This plate hangs a 6.4 kg wrist and tool from a flat frame, with three drives beneath. Datum: centre of the 60 mm cable hole, x right, y rearward.

Frame: M6 screws down at (±80, -45) and (±80, 55); 6 mm dowels at (±80, 35); nothing above. Each drive (90, 210, 330°) takes M5 screws from above, 9 kN each, at radius 45.5, and at 68.5, 22 to each side, and tight 3 mm dowels at 45.5, 7 to each side. Setting rods, 6 mm: radius 42 at 55, 175, 295°. M3 screws from above: (84.5, 3), (105, 3). M4 screws enter the front edge, y -62, at x -65, -15, 76, and the rear edge, y 100, at x 35, 45, 86, 4 mm down. Links rise 2 mm into the underside at (-85, 0) and (42.5, 73.6), onto 19 x 4 buffers. Indoors, 200 a year.

The frame allows nothing above the top face, so every screw head is sunk. An M5 head needs a 5.1 mm counterbore, which leaves 2.4 mm under it in a 7.5 mm plate. At 9 kN that ring shears at 9000 / (π x 8.5 x 2.4) = 140 MPa. This is close to what aluminium stands, so the plate is C45, nickel plated against rust.

The blank is laser-cut and ground on both faces, then milled round, drilled and reamed. The outline is 222 x 162 mm with 15 mm corners cut off; its sides leave 3 mm outside the last M3 counterbore. The drive dowels' holes are reamed to 2.98 for a press fit and go right through.

Two 24 mm pockets, 6 deep, take the 4 mm buffers and leave the links their 2 mm. The M4 holes go 11 mm into the edges, near mid-thickness.

CAD program (FreeCAD, mm):

```python
"""Base plate. Its underside, which carries the posts, is at z = 0."""

import math
import FreeCAD as App
import Part
from FreeCAD import Vector

CHAINS = (90, 210, 330)  # directions of the three motors
BASE_T = 7.5
CLEAR = {2: 2.4, 3: 3.4, 4: 4.5, 5: 5.5}
LEAD_IN, EDGE = 0.3, 0.3
DRILL_TIP = 140  # point angle of blind holes
ARM_IN = 38
ARM_W = 15
POST_MID = ARM_IN + ARM_W / 2
BASE_POST_DOWEL = 7  # a base post has one screw in the middle, and a dowel to each side
DOWEL_D = 3
PIN_PRESS = 0.02  # a dowel's tight hole is reamed this much under size, its other hole H7
OUTPUT_FACE = 60
CASE_START = 13.5
BRACKET_T = 10
BRACKET_IN = OUTPUT_FACE + CASE_START - BRACKET_T
BRACKET_SCREW = 22
BASE_W, BASE_FRONT, BASE_REAR, BASE_CORNER, BASE_HOLE = 222, 62, 100, 15, 60
SETTING_D, SETTING_R, SETTING_ANGLE = 6, 42, 55  # holes for the rods that set the drives' origin
MOUNT_X = 80  # the mounting face is flat, and nothing stands above it
MOUNT_HOLES = [(s * MOUNT_X, y) for s in (-1, 1) for y in (-45, 55)]  # M6
MOUNT_DOWEL_D, MOUNT_DOWELS = 6, [(s * MOUNT_X, 35) for s in (-1, 1)]  # H7
COUNTERBORE = {3: (6, 3.2), 4: (7.5, 4.2), 5: (9, 5.1)}  # diameter, depth
POCKET_D = 24
POCKET_DEPTH = 6
POCKET_R = 85
EDGE_TAP, EDGE_DROP = 11, 4  # the M4 holes in the edges: their depth, and how far below the mounting face
CLAMPS_X = (-74, -24, 67)
CLAMP_EAR = 9
PANEL_X = 60
PANEL_T = 6
PANEL_SCREWS = (15, 25)
BAR_X = 80
BAR_Y = 0
BAR_SCREWS = (4.5, 25)
EARTH_X = 86

UP, DOWN = Vector(0, 0, 1), Vector(0, 0, -1)


def polar(r, angle):
    return r * math.cos(math.radians(angle)), r * math.sin(math.radians(angle))


def blind_hole(d, depth):
    """A drilled hole from z = 0 down, with its point."""
    r = d / 2
    tip = Part.makeCone(r, 0, r / math.tan(math.radians(DRILL_TIP / 2)), Vector(0, 0, -depth), DOWN)
    return Part.makeCylinder(r, depth, Vector(0, 0, 0), DOWN).fuse(tip)


def through_hole(d, depth):
    """A fitting hole from z = 0 down, with a lead-in at both ends."""
    r = d / 2
    top = Part.makeCone(r + LEAD_IN, r, LEAD_IN, Vector(0, 0, 0), DOWN)
    middle = Part.makeCylinder(r, depth - 2 * LEAD_IN, Vector(0, 0, -LEAD_IN), DOWN)
    bottom = Part.makeCone(r, r + LEAD_IN, LEAD_IN, Vector(0, 0, LEAD_IN - depth), DOWN)
    return top.multiFuse([middle, bottom])


def screw_hole(d):
    """A counterbored clearance hole through the plate, from z = 0 down."""
    head_d, head_depth = COUNTERBORE[d]
    head = Part.makeCylinder(head_d / 2, head_depth, Vector(0, 0, 0), DOWN)
    return head.fuse(Part.makeCylinder(CLEAR[d] / 2, BASE_T - head_depth, Vector(0, 0, -head_depth), DOWN))


def base_post_holes():
    """Screws and dowels, as (radial, across) from the hub's centre."""
    return [(POST_MID, 0)], [(POST_MID, s * BASE_POST_DOWEL) for s in (-1, 1)]


def bracket_holes():
    return [(BRACKET_IN + BRACKET_T / 2, s * BRACKET_SCREW) for s in (-1, 1)], []


def around(points):
    """The (x, y) of a chain's points on a plate, for all three chains."""
    return [tuple(App.Rotation(UP, a).multVec(Vector(x, y, 0)))[:2] for a in CHAINS for x, y in points]


BASE_SCREWS, BASE_DOWELS = (around(post + bracket) for post, bracket in zip(base_post_holes(), bracket_holes()))
SETTING_HOLES = [polar(SETTING_R, SETTING_ANGLE + 120 * k) for k in range(3)]
POCKETS = [polar(POCKET_R, a + 90) for a in CHAINS[::2]]
BAR_HOLES = [(BAR_X + x, BAR_Y + PANEL_T / 2) for x in BAR_SCREWS]
EDGE_HOLES = [((x + CLAMP_EAR, -BASE_FRONT, BASE_T - EDGE_DROP), (0, -1, 0)) for x in CLAMPS_X] + [
    ((x, BASE_REAR, BASE_T - EDGE_DROP), (0, 1, 0)) for x in (*(PANEL_X - s for s in PANEL_SCREWS), EARTH_X)]


def base_outline():
    w, c = BASE_W / 2, BASE_CORNER
    right = [(w - c, -BASE_FRONT), (w, c - BASE_FRONT), (w, BASE_REAR - c), (w - c, BASE_REAR)]
    return right + [(-x, y) for x, y in reversed(right)]


dowel_hole, edge_hole = through_hole(DOWEL_D - PIN_PRESS, BASE_T), blind_hole(4, EDGE_TAP)
pocket = Part.makeCone(POCKET_D / 2 + EDGE, POCKET_D / 2, EDGE).fuse(
    Part.makeCylinder(POCKET_D / 2, POCKET_DEPTH - EDGE, Vector(0, 0, EDGE)))

corners = [Vector(x, y, 0) for x, y in base_outline()]
plate = Part.Face(Part.makePolygon(corners + corners[:1])).extrude(Vector(0, 0, BASE_T))
plate = plate.cut(Part.makeCylinder(BASE_HOLE / 2, BASE_T))
rims = [e for e in plate.Edges if min(abs(e.CenterOfMass.z), abs(e.CenterOfMass.z - BASE_T)) < 1e-4]
plate = plate.makeChamfer(EDGE, rims)

cutters = []
for d, holes in ((5, BASE_SCREWS), (3, BAR_HOLES)):
    cutters += [screw_hole(d).translated(Vector(x, y, BASE_T)) for x, y in holes]
cutters += [dowel_hole.translated(Vector(x, y, BASE_T)) for x, y in BASE_DOWELS]
for d, holes in ((SETTING_D, SETTING_HOLES), (MOUNT_DOWEL_D, MOUNT_DOWELS), (6, MOUNT_HOLES)):
    cutters += [Part.makeCylinder(d / 2, BASE_T, Vector(x, y, 0)) for x, y in holes]
cutters += [pocket.translated(Vector(x, y, 0)) for x, y in POCKETS]
for at, way in EDGE_HOLES:
    place = App.Placement(Vector(*at), App.Rotation(UP, Vector(*way)))
    cutters.append(edge_hole.transformed(place.toMatrix()))

result = plate.cut(cutters)
Part.show(result)
```
